A panel instrument needs a front skin that shows its display, seals it and passes finger pressure to four switches. Positions are from the centre of the face, y up, in mm.

- Lies in a recess 92 x 92 and 0.8 deep with 0.5 corner radii, on tape 0.1 thick; nothing may stand above the recess's rim.
- Switch plungers, 3.5 in diameter, at x ±9.5 and ±28.5, y -23.2. Their tips stand 0.2 in front of the skin's back plane and travel 0.25. Wells of 17 x 16 behind leave the skin free to flex.
- Working force 2 to 5 N at the finger.
- Clear areas: 53 x 35 at y 16.5 and 9 x 5 at y -38.7.
- Service adapter pins, 3 in diameter, enter at x ±12.5, y -38.7.
- IP54, -20 to +60 °C, wiped clean in use.
- 20,000 a year.

One unbroken sheet over keys and windows seals better than separate buttons, so the only openings are two 3.2 mm holes for the adapter pins. The material is clear PET film, 0.254 thick. It can be printed on its back, where wiping can't reach, and the windows are simply gaps in the print.

The keys are formed warm as embosses of 12 x 9, raised 0.3 with 45° flanks. The hollow behind each clears its plunger by 0.3 - 0.2 = 0.1 mm, so a switch is never held down at rest. The key tops stand 0.1 + 0.254 + 0.3 = 0.65 above the recess floor, about 0.15 below the rim.

At 91.6 square the film has 0.2 of play on each side. Its corners are rounded to 0.5, like the recess's, so it keeps that play even when pushed against two sides at once. Sharp corners would meet the recess's radii after a sideways shift of only 0.1, where they would ride up. The holes clear the adapter's pins by only (3.2 - 3) / 2 = 0.1, less than the play, so the film is laid with its holes over two 3.1 mm jig pins at x ±12.5, not pushed against the recess's sides. The holes are drilled after forming, in a jig that locates on the keys. The finger force, switch and film together, remains to be tested.

The part in CadQuery (millimetres):

```python
"""Overlay. One film, face up, holed only for the optical adapter; its windows are gaps in the print on its back."""

import cadquery as cq

PLAY = 0.2
RECESS = 92
FILM = 0.254
OVERLAY = RECESS - 2 * PLAY
CORNER_R = 0.5  # like the recess's, so the film can't ride up there
IR_Y = -38.7
ADAPTER_D = 3.2
ADAPTER_AT = [(x, IR_Y) for x in (-12.5, 12.5)]
KEY, KEY_PITCH, KEY_Y, EMBOSS, KEY_R = (12, 9), 19, -23.2, 0.3, 0.8
KEYS_AT = [((1.5 - n) * KEY_PITCH, KEY_Y) for n in range(4)]

overlay = (
    cq.Workplane("XY")
    .rect(OVERLAY, OVERLAY)
    .pushPoints(ADAPTER_AT)
    .circle(ADAPTER_D / 2)
    .extrude(FILM)
    .edges("|Z and (<X or >X)")
    .fillet(CORNER_R)
)

# embossed keys
key = (
    cq.Workplane("XY")
    .placeSketch(cq.Sketch().rect(*KEY).vertices().fillet(KEY_R))
    .extrude(EMBOSS, taper=45)
)
for x, y in KEYS_AT:
    overlay = overlay.union(key.translate((x, y, FILM))).cut(key.translate((x, y, 0)))

result = overlay
```
